- Outer skin of a household robot's right flank, hiding a linkage. It takes knocks from furniture and a one-handed lift of 50 N.
- Datum: floor under the robot's centre; x right, y ahead, z up, in mm.
- Below: the bottom cover's edge at z 22. Two parts of it stand inside the flank cover: a lip up to z 27, from y −42 to −22, with its outer face on a radius of 146.45 about (16.5, −12); and a hollow post at (157.2, −11), 8.7 thick at z 22, that leads the screw up to the bracket's underside at z 74.
- Ahead: a bumper whose end stands at y 3.5 and moves back by up to 5.4 when its corner is hit.
- Support: a metal bracket, top face z 77, y −14 to −5.7, reaching x 160.6, with a slot for a 2.2 mm screw at (157.2, −11).
- Inboard: a swinging arm whose outer face is at x 151.7. Its rear part, from y −33 back, reaches x 155.9 and rests between z 78 and 87. Lowered, this part passes under the cover's rear foot.
- Behind: a tray above z 78 begins at y −67.
- Robot's top: z 87. Stay within x 168.
- 300,000 a year.

The cover is seen and knocked, so it is moulded in PC-ABS with a 2.2 mm wall. Its outside is an arc of radius 149, leaning 1.5° so that it leaves the mould, with the top edge rounded by 0.8.

A boss under the roof comes down to the bracket at z 77 and takes the screw from below, so none shows. One screw alone would let the cover turn. The front wall therefore runs along the bracket's edge with 0.1 to 0.2 mm of play, which lets the tail swing out by about 1 mm. Inward, this play alone would let the skin swing 2 mm at y −53, into the arm. The bottom cover's lip stops it there after 0.3 mm.

The arm shapes the rest. A notch down to z 78 takes its resting bar. With a straight side at x 156.5, the notch's own wall and the skin would run together, 4.4 mm thick at y −42, and the skin would sink there and show it. The notch's side therefore follows the skin, from x 160.4 at y −32 to x 156.5 at y −53. The skin alone is then its wall, about 2 mm thick and 1.3 mm at the upper rear corner. The price is a gap beside the bar that widens from 0.6 mm at the rear to about 4 mm in front, seen from above. The notch's floor and front wall are 1.5 mm thick, two thirds of the skin, so that it hardly sinks where they meet it. Behind y −53 the whole cover stays at z 78, as the skin curves in there and leaves no room for a wall outside the bar. The rear lower corner is cut away by 7.5 mm for the lowered bar, and the inboard side is open. The front face stands at y −3, so the bumper still has 1 mm when its corner is pushed home.

The part in FreeCAD (millimetres):

```python
"""Flank cover right."""

import math
import FreeCAD as App
import Part
from FreeCAD import Vector

DRAFT = 1.0
SLIGHT = 0.6
PILOT_S = 1.7
COVE = 1.2
TOP = 87
RIM_Z = 22
SHELF1 = 78
SLIT1 = 152.3
FLANK_CENTRE, FLANK_R, FLANK_Y, FLANK_POST = (16.5, -12), 149, (-3, -72), (157.2, -11)
BRACKET_Z = (74, 77)


def narrowing(height, taper):
    return height * math.tan(math.radians(taper))


def block(x0, x1, y0, y1, start, end, taper=DRAFT):
    """The rectangle as it is at start, extruded up to end and narrowing by the draft on the way."""
    d = narrowing(end - start, taper)
    # a wedge narrows along y, so it is drawn lying down and then stood up
    solid = Part.makeWedge(x0, start, -y1, -y1 + d, x0 + d, x1, end, -y0, -y0 - d, x1 - d)
    solid.rotate(Vector(0, 0, 0), Vector(1, 0, 0), 90)
    return solid


def flank_skin(inset=0):
    radius, height = FLANK_R - inset, TOP - inset - RIM_Z
    base = Vector(*FLANK_CENTRE, RIM_Z)
    skin = Part.makeCone(radius, radius - narrowing(height, 1.5), height, base)
    skin.rotate(base, Vector(0, 0, 1), 180)  # keeps the seam away from the cover
    return skin


def notch_outline(z, grow):
    """The notch's outline at height z, with its sides moved out by grow."""
    lean = math.atan2(160.4 - 156.5, 53 - 32)
    r = 1 + grow
    cx, cy = 160.4 - (1 + math.sin(lean)) / math.cos(lean), -33
    middle = (math.pi / 2 - lean) / 2
    x0, x1 = SLIT1 - 5 - grow, 170 + grow
    y0, y1, step = -90 - grow, -32 + grow, -53 + grow
    step_x = cx + (r + (step - cy) * math.sin(lean)) / math.cos(lean)

    arc_start = Vector(cx, y1, z)
    arc_middle = Vector(cx + r * math.cos(middle), cy + r * math.sin(middle), z)
    arc_end = Vector(cx + r * math.cos(lean), cy - r * math.sin(lean), z)
    points = [arc_end, Vector(step_x, step, z), Vector(x1, step, z), Vector(x1, y0, z),
              Vector(x0, y0, z), Vector(x0, y1, z), arc_start]
    edges = [Part.Arc(arc_start, arc_middle, arc_end).toShape()]
    edges += [Part.LineSegment(a, b).toShape() for a, b in zip(points, points[1:])]
    return Part.Wire(edges)


def flank_blank():
    blank = flank_skin().common(block(SLIT1 - 0.6, 180, FLANK_Y[1], FLANK_Y[0], RIM_Z, TOP, 0.52))
    # the notch's side follows the skin, which is its only wall there
    notch = Part.makeLoft([notch_outline(SHELF1, 0),
                           notch_outline(TOP + 1, narrowing(TOP + 1 - SHELF1, DRAFT))], True, True)
    return blank.cut(notch).removeSplitter()


def flank_room():
    room = flank_skin(2.2).common(block(140, 180, -90, FLANK_Y[0] - 2.2, RIM_Z, TOP, 0.52))
    # the notch's front wall and floor are thinner than the skin, so that it doesn't sink where they meet it; the tail's roof is as thick as the skin
    room = room.cut(block(139, 170, -95, -30.5, SHELF1 - 1.5, TOP + 1, -DRAFT))
    room = room.cut(block(139, 170, -95, -50.8, SHELF1 - 2.2, TOP + 1, -DRAFT))
    return room.removeSplitter()


def flank_cuts():
    end = block(140, 170, -90, -66.3, RIM_Z, TOP, SLIGHT)
    way = block(140, SLIT1 + 0.8, -10, 0, RIM_Z, 64, SLIGHT)  # for the pad arm
    side = [(-68, RIM_Z), (-55, RIM_Z), (-57, RIM_Z + 7.5), (-68, RIM_Z + 7.5), (-68, RIM_Z)]
    corner = Part.Face(Part.makePolygon([Vector(140, y, z) for y, z in side])).extrude(Vector(30, 0, 0))  # the lowered arm's bar passes under it
    return [end, way, corner]


def make_flank_cover_right():
    flank = flank_blank()
    rim = [e for e in flank.Edges if abs(e.CenterOfMass.z - TOP) < 0.001 and e.Length > 30]
    flank = flank.makeFillet(0.8, rim)
    flank = flank.cut(flank_room()).removeSplitter()

    # the skin's inside corners with the front wall and with the roof
    coves = []
    for e in flank.Edges:
        c = e.CenterOfMass
        if c.x > FLANK_POST[0] + 2 and c.y > -25:  # none at the notch, where they would thicken the skin
            at_front = FLANK_Y[0] - 3 < c.y < FLANK_Y[0] - 2.2 and e.Length > 60
            at_roof = abs(c.z - (TOP - 2.2)) < 0.001
            if at_front or at_roof:
                coves.append(e)
    flank = flank.makeFillet(COVE, coves)

    for tool in flank_cuts():
        flank = flank.cut(tool)

    height = TOP - 2 - BRACKET_Z[1]
    foot = Vector(*FLANK_POST, BRACKET_Z[1])
    post = Part.makeCone(2.5 - narrowing(height, SLIGHT), 2.5, height, foot)
    flank = flank.fuse(post).removeSplitter()
    pilot_r, depth = (PILOT_S + 0.1) / 2, 83 - BRACKET_Z[1]
    pilot = Part.makeCone(pilot_r, pilot_r - narrowing(depth, SLIGHT), depth, foot)
    return flank.cut(pilot).removeSplitter()


result = make_flank_cover_right()
Part.show(result)
```
